- Clamps a hub endways on a crawler's drive shaft, under a central M10 × 30 bolt. One part must suit both ends of the shaft.
- Datum: the hub's end face.
- Outboard hub: bore 30 mm, opening to 31 mm at the face, with one 8 mm wide keyway. The hub is 56 mm across.
- Inboard hub: bore 25 mm, opening to 26 mm. Its flat face is 43 mm across.
- The shaft ends 1 mm below the datum and must stay untouched. Its M10 thread is 22 mm deep.
- Bolt force: 27 kN. The bolt's head is 16 mm across flats.
- At least 20 mm is free outward.
- Mud and water at the outboard end.
- 2,000 a year.

The bolt's 27 kN has to cross the gap between its head and the edge of a 31 mm opening. At 35 mm diameter the washer rests on a ring about 2 mm wide, at some 140 MPa next to the keyway, and fits both hubs.

The rim is 3 mm thick at its edge and 6 mm at its root, where a 25 mm boss begins. Bending at the root is about 27,000 × 4 / (π × 25) = 1,375 N mm per mm, which gives 230 MPa at 6 mm. A flat 3 mm rim would see over 900 MPa and dish into the bore.

The boss makes the washer 10 mm thick in the middle. The 30 mm bolt then enters the shaft by 19 mm. Under a plain 6 mm washer it would reach 23 mm and bottom in the 22 mm thread.

It is turned from C45 bar, with an 11 mm hole, and painted.

CAD program (OpenSCAD, mm):

```openscad
// End washer.

$fn = 96;

clear_10 = 11;  // hole for an M10 screw
end_washer_d = 35;
end_washer_t = 10;
end_washer_rim = [3, 6];  // thick at its edge and at its root, where it spans the outboard hub's bore

// Half the section of a round piece, as [radius, z].
end_washer = [
    [clear_10 / 2, 0],
    [end_washer_d / 2, 0],
    [end_washer_d / 2, end_washer_rim[0]],
    [12.5, end_washer_rim[1]],
    [12.5, end_washer_t - 1],
    [11.5, end_washer_t],
    [clear_10 / 2, end_washer_t]
];

rotate_extrude()
    polygon(end_washer);
```
